- Inner pole of a magnetic latch that holds 2,200 N without current. It gathers the flux of a ring magnet and passes it to a moving armature.
- Datum: the magnet's lower face, 66 mm outside and 23 mm inside, measured downward.
- The armature's inner pole is a ring of 51 mm outside and 22 mm inside. It stops at 18 mm, on the rim of the surrounding yoke. The core must come within 0.1 mm of it but take no blow, because the magnet is brittle.
- Four M6 screws from above, on a 36 mm circle at 45° to the front, reach 8 mm past the datum.
- Two M6 shoulder bolts from below, 18 mm in front of and behind the axis, have 11 mm of thread. They guide the armature and stop it when open.
- A coil bobbin has its top at 3.5 mm, where its bore is 51.2 mm. Its rim, bore 66.6 mm, rises from there with a 0.7 mm fillet.
- A 21 mm spring passes through the middle.
- 3,600 a year, for indoor use.

The armature should almost touch this pole, yet never strike it. I make the core 17.95 mm long, so it stands 0.05 mm behind the yoke's rim, and grind both ends to suit the yoke and magnet it is paired with.

A 66 mm flange, 3.5 mm thick, covers the whole magnet and leads its flux into a 51 mm neck. At the pole face, 1 mm chamfers cut the ring from about 1,660 to 1,430 mm² before bolt holes. With the same flux, the smaller face pulls harder.

The neck enters the bobbin, and the flange sits inside its rim; a 0.5 mm chamfer on the flange clears the fillet there. The 22 mm bore lets the spring through.

The screw holes are 12 mm deep from above and 15 mm from below. Together that is more than the core's length, but they stand 45° apart and do not meet.

Mild steel S235, turned from bar, carries the flux at low cost. It is blackened and oiled, except on the flange's glued faces.

The part in FreeCAD (millimetres):

```python
"""Core. z = 0 is the pole face, toward the armature, and z points up; the magnet's lower face, the brief's datum, lies at z = 17.95."""

from math import cos, radians, sin
import FreeCAD as App
import Part
from FreeCAD import Vector

DECK_T = 4
DECK_Z = 95
UNDER_DECK = DECK_Z - DECK_T
BRIDGE_T = 5
GROOVE_IN = 51
MAGNET_BORE = 22
CORE_CHAMFER = 1
YOKE_H = 30
YOKE_BACK = 8
LATCH_D = 66
LATCH_T = 4
CORE_FLANGE = 3.5
CORE_TAP = 15
YOKE_TAP = 12
FLANGE_CHAMFER = 0.5  # on the core: it clears the fillet in the bobbin's rim
YOKE_TOP = UNDER_DECK - BRIDGE_T
YOKE_Z, CORE_TOP = YOKE_TOP - YOKE_H, YOKE_TOP - YOKE_BACK - LATCH_T
CORE_Z = YOKE_Z + 0.05  # the armature lands on the yoke's rim, and spares the magnet behind the core
CORE_H = CORE_TOP - CORE_Z
MAGNET_CIRCLE = 18
YOKE_SCREWS = [(MAGNET_CIRCLE * cos(radians(a)), MAGNET_CIRCLE * sin(radians(a))) for a in (45, 135, 225, 315)]
GUIDE_BOLTS = [(0, -MAGNET_CIRCLE), (0, MAGNET_CIRCLE)]


def profile(*corners):
    """Half the section of a round piece, as (r, z)."""
    points = [Vector(r, 0, z) for r, z in corners]
    return Part.Face(Part.makePolygon(points + points[:1]))


def pole_face(outer, inner, z, chamfer):
    """The corners of a ring-shaped pole, from the outside in; the chamfer's sign is the way that it faces."""
    c = abs(chamfer)
    return [(outer / 2, z - chamfer), (outer / 2 - c, z), (inner / 2 + c, z), (inner / 2, z - chamfer)]


neck = CORE_H - CORE_FLANGE
core = profile((MAGNET_BORE / 2, CORE_H), (LATCH_D / 2, CORE_H), (LATCH_D / 2, neck + FLANGE_CHAMFER), (LATCH_D / 2 - FLANGE_CHAMFER, neck),
               (GROOVE_IN / 2, neck), *pole_face(GROOVE_IN, MAGNET_BORE, 0, -CORE_CHAMFER)).revolve(Vector(0, 0, 0), Vector(0, 0, 1), 360)
taps = [Part.makeCylinder(3, YOKE_TAP, Vector(x, y, CORE_H - YOKE_TAP)) for x, y in YOKE_SCREWS]
taps += [Part.makeCylinder(3, CORE_TAP, Vector(x, y, 0)) for x, y in GUIDE_BOLTS]

result = core.cut(taps)
Part.show(result)
```
